Each wheel of a toy car is driven through three equal reductions of 10:29. One part should serve as both middle gears, A and B, of each train: eight to a car, 1.6 million a year. Distances run from its inner end face.

- It spins on a fixed steel pin, 2 mm across, at up to 4,500 rpm, in grease.
- Its driver has 10 teeth, module 0.5, shift +0.3, 9.7 mm away. The driver's teeth cover 1.4 to 7.4 mm in place A and 3.2 to 7.4 in B. In B the driver's own 29-tooth wheel, 15.2 mm across, turns beside the part from 0.2 to 3.2 mm.
- It drives a gear of 29 teeth, shift -0.3, also 9.7 mm away, from 7.2 to 10.2 mm in A and 7.6 to 10.9 in B.
- Walls or gears stand at -0.25 and 11.1 mm.
- The motor stalls at 0.0035 N m, so B takes up to 0.0035 x 2.9² = 0.029 N m.

At 1.6 million a year the gear has to come out of the mould finished. Acetal does that and slides well on a steel pin.

The 29-tooth wheel lies from 3.7 to 6.7 mm, inside the driver's teeth in both places, and ends 0.5 mm before the nearest driven gear. A 3.8 mm hub fills the space behind it; it can hardly be thicker, as it passes the driver's wheel in B by about 0.17 mm. The 10-tooth pinion runs on to 10.9 mm, which covers the driven gear in both places, but for one tooth that the gate's notch ends at 10.4 mm, and leaves about 0.45 mm of end play.

Ten teeth are few, so a shift of +0.3 thickens their roots. In place B they carry 0.029 / 0.0025 = 12 N, about 24 MPa over 3.3 mm of width with a form factor of 0.3. The notched tooth has only 2.8 mm and bears about 29 MPa, still under half of acetal's yield strength of some 65 MPa. Some 0.9 mm of wall remains between root and bore.

The bore is 2.15 mm in the middle and widens to both ends for the core pins. The gate sits in a notch 0.5 mm deep in the pinion's face, so its stub cannot rub there.

The model, in CadQuery:

```python
"""Compound gear."""

import math
import cadquery as cq

LEAST_DRAFT = 0.6
PIN_BORE = 2.15
GATE_SUNK = 0.5                     # a gate on a gear's thrust face lies this deep, so that its mark stays out of the end play
MODULE = 0.5
SHIFT = 0.3
PAIR = (10, 29)                     # each of the three stages
COMPOUND_HUB = (3.8, 3.7)
COMPOUND_W = 3
COMPOUND_L = 10.9


def slope(degrees):
    return math.tan(math.radians(degrees))


def polar(r, degrees):
    return r * math.cos(math.radians(degrees)), r * math.sin(math.radians(degrees))


def teeth(z, count, module, shift=0.0, thin=0.06):
    """The outline of an involute gear at height z, with a tooth on +x. thin: its share of the backlash."""
    addendum, dedendum = 0.85 if shift > 0 else 1, 1.3
    pitch, pressure = count * module / 2, math.radians(20)
    base, root, tip = pitch * math.cos(pressure), pitch + (shift - dedendum) * module, pitch + (shift + addendum) * module

    def involute(angle):
        return math.tan(angle) - angle

    def half(r):
        thickness = module * (math.pi / 2 + 2 * shift * math.tan(pressure)) - thin
        return math.degrees(thickness / (2 * pitch) + involute(pressure) - involute(math.acos(min(base / r, 1))))

    sole, middle = half(base), (base + tip) / 2
    outline = cq.Workplane("XY", origin=(0, 0, z)).moveTo(*polar(root, sole - 360 / count))
    for k in range(count):
        a = 360 * k / count
        outline = (
            outline.lineTo(*polar(root, a - sole))
            .lineTo(*polar(base, a - sole))
            .threePointArc(polar(middle, a - half(middle)), polar(tip, a - half(tip)))
            .lineTo(*polar(tip, a + half(tip)))
            .threePointArc(polar(middle, a + half(middle)), polar(base, a + sole))
            .lineTo(*polar(root, a + sole))
        )
    return outline.close()


def running_bore(d, length):
    """A gear's bore, cored from both ends: d across in its middle."""
    mouth = d / 2 + length / 2 * slope(LEAST_DRAFT)
    return (
        cq.Workplane("XZ")
        .polyline([(0, 0), (mouth, 0), (d / 2, length / 2), (mouth, length), (0, length)])
        .close()
        .revolve(360, (0, 0), (0, 1))
    )


def gate_pocket(module, z):
    """A notch in a pinion's end face at z, from the bore out across the tooth on +x."""
    depth, draft = GATE_SUNK + 1, 5
    grow = 2 * depth * slope(draft)
    return (
        cq.Workplane("XY", origin=(4 * module, 0, z + 1))
        .rect(8 * module + grow, 2.6 * module + grow)
        .extrude(-depth, taper=draft)
    )


def make_compound_gear():
    hub_d, hub_l = COMPOUND_HUB
    wheel = teeth(hub_l, PAIR[1], MODULE, -SHIFT).extrude(COMPOUND_W)
    pinion = teeth(hub_l, PAIR[0], MODULE, SHIFT).extrude(COMPOUND_L - hub_l)
    hub = (
        cq.Workplane("XZ")
        .polyline([(0, 0), (hub_d / 2, 0), (hub_d / 2 + hub_l * slope(LEAST_DRAFT), hub_l), (0, hub_l)])
        .close()
        .revolve(360, (0, 0), (0, 1))
    )
    return (
        wheel.union(pinion)
        .union(hub)
        .cut(running_bore(PIN_BORE, COMPOUND_L))
        .cut(gate_pocket(MODULE, COMPOUND_L))
    )


result = make_compound_gear()
```
